This piece closes the chassis opening behind a PCI Express adapter card and holds the card's board. Use the standard's full-height outline, 120.02 mm long.

Datum, in mm: x runs down from the flange's chassis seat, y inward from the outer face, z toward the board's parts from the flange's edge. The face spans z 3.17 to 21.59. The chassis screw is at y -5.08, z 3.17. The end tongue, 10.2 wide, enters a chassis slit; its last 5.07 leans 5 degrees outward.

The board is 1.57 thick, with its underside at z 4.44. It has 3.2 holes for M3 screws, driven from the parts side, at y 7.6, x 58.9 and 96.9, and ends at x 100.36. Nothing may hang over 2.67 below it. Either hole may see 3 N square to the board.

Let 1.4 l/s of air out above the board. Indoor use; 30,000 a year.

Two screws, a chassis slit and an air path can all be served by one bent sheet. I take low-carbon steel, DC01, at the standard's 0.86 mm. At 30,000 a year a progressive die pays, and nickel plating after forming covers the cut edges.

Two tabs, 6.8 mm wide, bend in under the board. The lower one ends at x = 100.3, just inside the board. The sheet alone holds under two turns of M3, so extruded collars lengthen the thread to 1.86 mm, within the 2.67 mm allowed. At 3 N a tab's root sees 3 x 7.2 / 0.84 = 26 MPa.

The air leaves through 42 hexagons, 3.5 mm across flats: about 440 mm², so 3.2 m/s. The webs between them, at least 1.25 mm, exceed the sheet's thickness, which punching needs. A lip folded along the edge opposite the board stiffens the perforated face. Reliefs beside the tabs and at the lip's lower end keep the bends from tearing. The flange bends along the strip's grain, so its inside radius is 0.65 mm against the tabs' 0.45 mm.

The model, in CadQuery:

```python
"""Bracket."""

import math

import cadquery as cq

SHEET, BEND_R = 0.86, 0.45
OUTER_R = SHEET + BEND_R
BRACKET_L, BRACKET_W, BRACKET_TOP = 120.02, 18.42, 21.59
BRACKET_FOOT = BRACKET_TOP - BRACKET_W
TONGUE_X, TONGUE_STEP, TONGUE_R = 112.75, 4.11, 1.91
TIP_X, TIP_ANGLE, TIP_R, TIP_BEND_L = BRACKET_L - 5.07, 5, 0.8, 0.1  # the standard's lead-in at the tongue's tip
FLANGE_W, FLANGE_D, FLANGE_R = BRACKET_W, 11.43, 1.5
FLANGE_BEND_R = 0.65  # this bend lies along the strip's grain
NECK_TOP_X, NECK_FOOT_X = 5.3, 3.3
SCREW_SLOT_W, SCREW_SLOT_Y, SCREW_SLOT_R = 4.42, -5.08, 2.2
PIN_NOTCH_Z, PIN_NOTCH_W, PIN_NOTCH_D, PIN_NOTCH_FLARE = BRACKET_TOP - (10.92 + 13.97) / 2, 3.05, 4.19, 0.5
LIP_END, LIP_D, LIP_R, LIP_RUN_OUT = 100.6, 2.9, 1.0, 1.2
LIP_ROOT = BRACKET_TOP - OUTER_R
LIP_START = NECK_TOP_X + LIP_ROOT - FLANGE_W
TAB_XS, TAB_TOP = (58.9, 96.9), BRACKET_TOP - 17.15
TAB_W = 6.8  # leaves a web between relief and vent
TAB_ROOT = TAB_TOP + BEND_R
TAB_D, TAB_R, SCREW_Y = 11.3, 1.27, 7.6
THREAD, COLLAR_H = 3.0, 1.0
RELIEF_W, RELIEF_FLARE, RELIEF_R, CORNER_R = 1.2, 1.0, 1.0, SHEET / 2
RELIEF_D = 0.45  # reaches past the bend
VENT_AF, VENT_R, VENT_X, VENT_COLUMNS, COLUMN_PITCH, ROW_PITCH = 3.5, 0.5, 18.1, 17, 4.34, 4.75
VENT_Z = 12.3  # the lowest row stays one thickness clear of the tab's bend
VENTS = [(VENT_X + column * COLUMN_PITCH, VENT_Z + row * ROW_PITCH)
         for column in range(VENT_COLUMNS) for row in ((-1, 0, 1) if column % 2 else (-0.5, 0.5))]
SCREWS = [(x, SCREW_Y) for x in TAB_XS]
TOP_EDGE = [(FLANGE_BEND_R, FLANGE_W, 0), (NECK_TOP_X, FLANGE_W, CORNER_R), (LIP_START, LIP_ROOT, 0), (LIP_END, LIP_ROOT, 0),
            (LIP_END, LIP_ROOT - RELIEF_D, CORNER_R), (LIP_END + RELIEF_W, LIP_ROOT - RELIEF_D, RELIEF_R),
            (LIP_END + RELIEF_W + RELIEF_FLARE, BRACKET_TOP, CORNER_R), (TONGUE_X - TONGUE_STEP, BRACKET_TOP, 1),
            (TONGUE_X, BRACKET_TOP - TONGUE_STEP, 1), (BRACKET_L, BRACKET_TOP - TONGUE_STEP, TONGUE_R)]
TAB_RELIEF = [(TAB_W / 2, TAB_ROOT, 0), (TAB_W / 2, TAB_ROOT + RELIEF_D, CORNER_R),
              (TAB_W / 2 + RELIEF_W, TAB_ROOT + RELIEF_D, RELIEF_R), (TAB_W / 2 + RELIEF_W + RELIEF_FLARE, BRACKET_FOOT, CORNER_R)]
FOOT_EDGE = [(FLANGE_BEND_R, 0, 0), (NECK_FOOT_X, 0, 1), (NECK_FOOT_X + BRACKET_FOOT, BRACKET_FOOT, 1),
             *[(x + side * off, z, r) for x in TAB_XS for side in (-1, 1) for off, z, r in TAB_RELIEF[::side]],
             (TONGUE_X - TONGUE_STEP, BRACKET_FOOT, 1), (TONGUE_X, BRACKET_FOOT + TONGUE_STEP, 1),
             (BRACKET_L, BRACKET_FOOT + TONGUE_STEP, TONGUE_R)]
SCREW_SLOT_END = BRACKET_FOOT + SCREW_SLOT_W / 2
SCREW_SLOT_NEAR, SCREW_SLOT_FAR = SCREW_SLOT_Y + SCREW_SLOT_W / 2, SCREW_SLOT_Y - SCREW_SLOT_W / 2
FLANGE = [(-FLANGE_BEND_R, 0, 0), (SCREW_SLOT_NEAR, 0, CORNER_R), (SCREW_SLOT_NEAR, SCREW_SLOT_END, SCREW_SLOT_R),
          (SCREW_SLOT_FAR, SCREW_SLOT_END, SCREW_SLOT_R), (SCREW_SLOT_FAR, 0, CORNER_R), (-FLANGE_D, 0, FLANGE_R),
          (-FLANGE_D, PIN_NOTCH_Z - PIN_NOTCH_W / 2 - PIN_NOTCH_FLARE, 1), (PIN_NOTCH_D - FLANGE_D, PIN_NOTCH_Z - PIN_NOTCH_W / 2, 0.8),
          (PIN_NOTCH_D - FLANGE_D, PIN_NOTCH_Z + PIN_NOTCH_W / 2, 0.8), (-FLANGE_D, PIN_NOTCH_Z + PIN_NOTCH_W / 2 + PIN_NOTCH_FLARE, 1),
          (-FLANGE_D, FLANGE_W, FLANGE_R), (-FLANGE_BEND_R, FLANGE_W, 0)]
LIP = [(LIP_START + LIP_RUN_OUT, OUTER_R, 0), (LIP_START + LIP_RUN_OUT, LIP_D, LIP_R), (LIP_END, LIP_D, LIP_R), (LIP_END, OUTER_R, 0)]
TAB = [(-TAB_W / 2, OUTER_R, 0), (-TAB_W / 2, TAB_D, TAB_R), (TAB_W / 2, TAB_D, TAB_R), (TAB_W / 2, OUTER_R, 0)]


def rounded(corners):
    """A polygon with a radius at each corner that has one."""
    points = [corner[:2] for corner in corners]
    shape = cq.Sketch().polygon(points + points[:1])
    for a, b, radius in corners:
        if radius:
            shape = shape.vertices(cq.selectors.NearestToPointSelector((a, b, 0))).fillet(radius).reset()
    return shape


def bend_section(workplane, toward, radius=BEND_R):
    """The section of a 90 degree bend about the origin, in the quarter that lies toward (+-1, +-1)."""
    outer = radius + SHEET
    a, b = toward
    mid = math.sqrt(0.5)
    return (
        workplane.moveTo(a * radius, 0)
        .threePointArc((a * radius * mid, b * radius * mid), (0, b * radius))
        .lineTo(0, b * outer)
        .threePointArc((a * outer * mid, b * outer * mid), (a * outer, 0))
        .close()
    )


# face with its vents
vents = (
    cq.Workplane("XZ")
    .pushPoints(VENTS)
    .polygon(6, VENT_AF / math.cos(math.pi / 6))
    .extrude(-SHEET)
    .edges("|Y")
    .fillet(VENT_R)
)
face = cq.Workplane("XZ").placeSketch(rounded(FOOT_EDGE + TOP_EDGE[::-1])).extrude(-SHEET).cut(vents)

# the tongue's tip leans outward, to the flange's side
tip = (
    face.copyWorkplane(cq.Workplane("YZ", origin=(TIP_X + TIP_BEND_L, 0, 0)))
    .split(keepTop=True)
    .translate((-TIP_BEND_L, 0, 0))
    .rotate((TIP_X, -TIP_R, 0), (TIP_X, -TIP_R, -1), TIP_ANGLE)
)
tip_bend = (
    cq.Workplane("YZ", origin=(TIP_X, 0, 0))
    .moveTo(SHEET / 2, BRACKET_TOP - BRACKET_W / 2)
    .rect(SHEET, BRACKET_W - 2 * TONGUE_STEP)
    .revolve(TIP_ANGLE, (-TIP_R, 0), (-TIP_R, -1))
)
bracket = (
    face.copyWorkplane(cq.Workplane("YZ", origin=(TIP_X, 0, 0)))
    .split(keepBottom=True)
    .union(tip_bend)
    .union(tip)
)

# flange for the chassis screw
flange_bend = bend_section(
    cq.Workplane("XY", origin=(FLANGE_BEND_R, -FLANGE_BEND_R, 0)), (-1, 1), FLANGE_BEND_R
).extrude(FLANGE_W)
flange = cq.Workplane("YZ").placeSketch(rounded(FLANGE)).extrude(-SHEET)
bracket = bracket.union(flange_bend).union(flange)

# stiffening lip
lip_start = (LIP_START, OUTER_R, LIP_ROOT)
lip_bend = bend_section(cq.Workplane("YZ", origin=lip_start), (-1, 1)).extrude(LIP_END - LIP_START)
corner = (  # the neck's slant runs on round the bend
    cq.Workplane("YZ", origin=lip_start)
    .moveTo(-OUTER_R, OUTER_R)
    .rect(2 * OUTER_R, 2 * OUTER_R)
    .twistExtrude(LIP_RUN_OUT, -90)
)
lip = cq.Workplane("XY", origin=(0, 0, BRACKET_TOP)).placeSketch(rounded(LIP)).extrude(-SHEET)
bracket = bracket.union(lip_bend).cut(corner).union(lip)

# tabs under the board
for x in TAB_XS:
    tab_bend = bend_section(cq.Workplane("YZ", origin=(x, OUTER_R, TAB_ROOT)), (-1, -1)).extrude(TAB_W / 2, both=True)
    tab = cq.Workplane("XY", origin=(x, 0, TAB_TOP)).placeSketch(rounded(TAB)).extrude(-SHEET)
    bracket = bracket.union(tab_bend).union(tab)

# extruded collars, tapped M3
screws = cq.Workplane("XY", origin=(0, 0, TAB_TOP)).pushPoints(SCREWS)
collars = screws.circle((THREAD + SHEET) / 2).extrude(-(SHEET + COLLAR_H))
threads = (
    cq.Workplane("XY", origin=(0, 0, TAB_TOP))
    .pushPoints(SCREWS)
    .circle(THREAD / 2)
    .extrude(-(SHEET + COLLAR_H))
)
bracket = bracket.union(collars).cut(threads)

result = bracket
```
